- Anchors the top eye of a lifting actuator under an aluminium shelf, inside a floor-cleaning robot.
- Datum: the pin's axis, which runs left to right.
- Shelf: underside 18 mm above the pin, 4 mm thick, weldable aluminium.
- Actuator eye: 18 mm wide and 18 mm round. The actuator's case begins 14 mm below the pin and swings less than 2° fore and aft.
- Pin: 6 mm, headed, with a clip; 25.5 mm between head and clip.
- Load: the actuator pulls downward with 300 N, 400 N at peak.
- Damp air, no direct spray.
- 400 a year, two in each robot.

A pin in double shear needs two parallel cheeks and a top to fix them by, and a stock channel has that section already. A 24 mm length of 25 × 30 × 3 mm channel in 6063-T6 is sawn off and welded to the shelf, so nothing is folded or milled.

The inside width of 19 mm leaves the eye 1 mm of play. The outside width of 25 mm fits the pin's 25.5 mm grip. The legs end 12 mm below the pin, 2 mm short of the actuator's case, which is enough for so small a swing.

At the peak load each hole bears 400 / (2 × 3 × 6) = 11 MPa, so the section is ample. The 6 mm hole is reamed through both legs in one pass, which keeps the pin square.

The model, in FreeCAD:

```python
"""Actuator clevis. A length of channel, welded under the shelf.
Origin on the shelf's underside, 18 above the pin's axis, which runs along x; z up."""

import FreeCAD as App
import Part
from FreeCAD import Vector

SHELF_Z = 339
EYE_Z = 321
EYE_PIN = 6
CLEVIS = (25, 30, 3, 24)
X = Vector(1, 0, 0)


w, h, t, length = CLEVIS
clevis = Part.makeBox(w, length, h, Vector(-w / 2, -length / 2, -h))
channel = Part.makeBox(w - 2 * t, length, h, Vector(-w / 2 + t, -length / 2, -t - h))
pin = Part.makeCylinder(EYE_PIN / 2, w, Vector(-w / 2, 0, EYE_Z - SHELF_Z), X)
clevis = clevis.cut(channel).cut(pin)

result = clevis
Part.show(result)
```
